A guide robot backs onto its dock and charges at 24 V and 8 A through two of these contacts, low on its heel; 120 are needed a year. Each sits in an insulating block 20 mm thick, in a 7.5 mm hole whose axis is 44 mm above the floor, with the second contact 48 mm beside it. Measured from the block's rear face, the skin nearby reaches 12 mm out at 9 mm above the axis, and the heel's rim overhangs at 26 mm. The dock's sprung finger presses on the contact from behind and may land 5 mm off centre. On the block's front side an M4 ring terminal, 0.8 mm thick, must be clamped so that the joint stays tight even if the plastic creeps.

The part has to give the dock a broad face and the cable a metal-to-metal joint. I turn it from brass, which conducts and cuts well, and nickel plate it against tarnish.

The head is 18 mm across, so a finger 5 mm off centre still lands on it, and 30 mm of air remains to the other contact. It stands 14 mm off the block: 2 mm proud of the skin, yet well under the rim. A 1.5 mm chamfer takes the edge off.

The 7 mm stem is 20.3 mm long, 0.3 mm more than the block. The M4 screw therefore clamps the terminal on brass and not on plastic. Round the thread about 26 mm² of brass remains, which carries 8 A at 0.3 A/mm². The thread is 11 mm deep.

The model, in CadQuery:

```python
"""Charging contact. Its stem passes the block, so that the screw clamps the lug on brass."""

import math
import cadquery as cq


def tan(degrees):
    return math.tan(math.radians(degrees))


PITCH = {3: 0.5, 4: 0.7, 5: 0.8, 6: 1}  # metric coarse
CORE = {3: 2.5, 4: 3.3, 5: 4.2, 6: 5}
CONTACT_BLOCK = (80, 20, 37)
CONTACT_D = 18
CONTACT_H = 14
CONTACT_STEM = (7, CONTACT_BLOCK[1] + 0.3)


def tapped(d, depth):
    """A blind tapped hole, up from the origin: thread, run-out and drill point."""
    bottom, r = depth + 3 * PITCH[d], CORE[d] / 2
    return (
        cq.Workplane("XZ")
        .polyline([(0, 0), (d / 2, 0), (d / 2, depth), (r, depth), (r, bottom), (0, bottom + r / tan(59))])
        .close()
        .revolve(360, (0, 0), (0, 1))
    )


CONTACT_THREAD = 11

stem = (
    cq.Workplane("XY")
    .circle(CONTACT_STEM[0] / 2)
    .extrude(-CONTACT_STEM[1])
    .faces("<Z").edges().chamfer(0.3)
)

contact = (
    cq.Workplane("XY")
    .circle(CONTACT_D / 2)
    .extrude(CONTACT_H)
    .faces("<Z").edges().chamfer(0.3)
    .faces(">Z").edges().chamfer(1.5)
    .union(stem)
    .cut(tapped(4, CONTACT_THREAD).translate((0, 0, -CONTACT_STEM[1])))
)

result = contact
```
